This is the rear shell of a drone's camera head, and the head turns on it, from level to 90° down. Origin on the tilt axis at mid-width; x left, y up, z forward; mm.
- Saddles: 4.2 across, from 9.9 to 10.9 out on both sides. Walls beside the head stand at least 9.65 out; behind z 1.7 there is a roof at y 10.6.
- Gear, left side: from x 11.3, hub 1.5 thick, bore 4.1 with flats 3.3 apart. A 1.4 × 4 flanged screw clamps it. Peak torque 22 mN m.
- Front shell: meets at z 3, 18.9 wide, y −9.7 to 11.4, with 3.1 mm bosses at (±6.7, 0) whose ends lie at z 2.2 and take 1.4 mm screws with 2.6 heads.
- Camera module: 8 × 8, its back at z 2.9. Its flat cable ends 12.5 wide and leaves rearward.
- 100,000 a year; a side-moving mould part needs a reason.

The shell swings under a fixed roof, so its back is a half drum of 9.7 mm radius about the axis, which keeps the same gap at every angle. It is ABS, injection moulded, with walls of 1.15 mm.

The 4 mm trunnions are moulded on. The left one runs on with two flats 3.2 mm apart, 1.4 mm long. The gear's 1.5 mm hub stands 0.1 mm proud of it, so the screw clamps the gear instead of the trunnion's end. 22 mN m on a 3.2 mm core gives under 4 MPa.

That screw's hole lies across the mould's opening and needs a slide, the only one here. The hole runs out in the screw well behind it.

Two wells, 2.9 mm wide, let the shell's screws in from behind. Two ribs end at z 2.9 and carry the camera module. A slot of 13 × 1.2 mm passes the cable with its wide end.

CAD program (build123d, mm):

```python
"""Camera back."""

import functools
import math
from build123d import *

DRAFT = 1
LEAD_IN = 0.3
SMALL_SCREW = 1.4
PILOT, BOSS = 0.8, 2.2  # as parts of the thread's diameter
HEAD_X, DRUM_R, HEAD_SPLIT, HEAD_TOP = 9.45, 9.7, 3, 11.4
TRUNNION_D, TRUNNION_FLATS = 4, 3.2
HEAD_SCREW_X, HEAD_SCREW_SEAT = 6.7, 1.2
FLEX_END, FLEX_SLOT_Y = 12.5, -5.2  # the camera module's flat cable, 6 wide, flares to this at its far end
GEAR_X = 11.3
SECTOR_HUB = 1.5
GEAR_FIT = 0.1


def outline(points, radius=0):
    """A sketch through points, with its corners rounded."""
    with BuildSketch() as sketch:
        with BuildLine():
            Polyline(*points, close=True)
        make_face()
        if radius:
            fillet(sketch.vertices(), radius)
    return sketch.sketch if sketch.face().normal_at().Z > 0 else Sketch([-sketch.face()])


def oblong(x0, x1, y0, y1, radius=0):
    return outline([(x0, y0), (x1, y0), (x1, y1), (x0, y1)], radius)


def prism(sketch, z0, z1, lean=DRAFT):
    """The sketch at z0, drawn to z1 and narrowing on the way."""
    with BuildPart() as solid:
        with BuildSketch(Plane.XY.offset(z0)):
            add(sketch)
        extrude(amount=abs(z1 - z0), dir=(0, 0, z1 - z0))
        if lean:
            flanks = [face for face in solid.faces() if abs(face.normal_at().Z) < 0.5]
            draft(flanks, Plane((0, 0, z0), z_dir=(0, 0, z1 - z0)), lean)
    return solid.part


def pin(at, d, z0, z1, lean=DRAFT):
    """A boss or a cored hole, d across at z0 and narrowing toward z1."""
    plane, high = Plane((*at, z0), z_dir=(0, 0, z1 - z0)), abs(z1 - z0)
    return Solid.make_cone(d / 2, d / 2 - high * math.tan(math.radians(lean)), high, plane) if lean else Solid.make_cylinder(d / 2, high, plane)


def bore(at, d, z0, z1, lean=0):
    """A cored hole with a lead-in at its mouth, z0."""
    return pin(at, d, z0, z1, lean).fuse(pin(at, d + 2 * LEAD_IN, z0, z0 + math.copysign(LEAD_IN + 0.1, z1 - z0), 45))


def across(sketch, x0, x1):
    """A side view in (y, z), drawn from x0 to x1."""
    side = Plane.YZ.offset(x0) * sketch
    with BuildPart() as solid:
        extrude(side, amount=x1 - x0, dir=(1, 0, 0))
    return solid.part


def head_plan(wall, top):
    return oblong(-HEAD_X + wall, HEAD_X - wall, -DRUM_R + wall, top - wall, 1.4 - wall)


def drum(wall=0):
    """The back of the head: half round about the pivot."""
    with BuildSketch() as side:
        Circle(DRUM_R - wall)
        Rectangle(2 * (DRUM_R - wall), 2 * DRUM_R, align=(Align.CENTER, Align.MIN))
    return across(side.sketch, -12, 12) & prism(oblong(-HEAD_X + wall, HEAD_X - wall, -12, 12), HEAD_SPLIT, -12)


def keyed(d, flats, play=0):
    """A round with two flats, which drives a gear."""
    with BuildSketch() as section:
        Circle((d + play) / 2)
        Rectangle(2 * d, flats + play, mode=Mode.INTERSECT)
    return section.sketch


def screw_well(at):
    return pin(at, 2.9, HEAD_SCREW_SEAT, -12, -0.5)


def sector_pilot():
    """The cored hole in the left trunnion; it runs out in the screw well behind it."""
    return bore((0, 0), PILOT * SMALL_SCREW, GEAR_X + SECTOR_HUB - GEAR_FIT, HEAD_SCREW_X).rotate(Axis.Y, 90)


@functools.cache
def make_camera_back():
    screws = [(s * HEAD_SCREW_X, 0) for s in (1, -1)]
    with BuildPart() as room:
        add(drum(1.15))
        for x, _ in screws:  # screw wells
            add(prism(oblong(x - math.copysign(2.6, x), 2 * x, -2.6, 2.6, 2.4), HEAD_SPLIT, -12, -0.5), mode=Mode.SUBTRACT)
        for y in (2.6, -1.4):  # ribs that carry the camera module
            add(prism(oblong(-HEAD_SCREW_X, HEAD_SCREW_X, y - 0.5, y + 0.5), HEAD_SPLIT - 0.1, -12, -0.5), mode=Mode.SUBTRACT)
    with BuildPart() as back:
        add(drum())
        add(prism(head_plan(0, HEAD_TOP), HEAD_SPLIT, HEAD_SPLIT - 1, 0) & prism(oblong(-HEAD_X + 0.1, HEAD_X - 0.1, DRUM_R - 0.5, 15), 0, 5, 0))  # closes the hood's top
        add(room.part, mode=Mode.SUBTRACT)
        with BuildSketch(Plane.YZ.offset(HEAD_X - 0.5)):
            Circle(TRUNNION_D / 2)
        with BuildSketch(Plane.YZ.offset(-GEAR_X)):
            Circle(TRUNNION_D / 2)
        extrude(amount=GEAR_X - HEAD_X + 0.5)
        add(across(keyed(TRUNNION_D, TRUNNION_FLATS), GEAR_X, GEAR_X + SECTOR_HUB - GEAR_FIT))
        add(sector_pilot(), mode=Mode.SUBTRACT)
        for at in screws:
            add([screw_well(at), pin(at, SMALL_SCREW + 0.2, HEAD_SCREW_SEAT, HEAD_SPLIT, 0), pin(at, BOSS * SMALL_SCREW + 0.25, HEAD_SCREW_SEAT + 1, HEAD_SPLIT, 0)], mode=Mode.SUBTRACT)
        add(prism(oblong(-FLEX_END / 2 - 0.25, FLEX_END / 2 + 0.25, FLEX_SLOT_Y - 0.6, FLEX_SLOT_Y + 0.6), -5, -10, 0), mode=Mode.SUBTRACT)  # for the flex
    return back.part


result = make_camera_back()
```
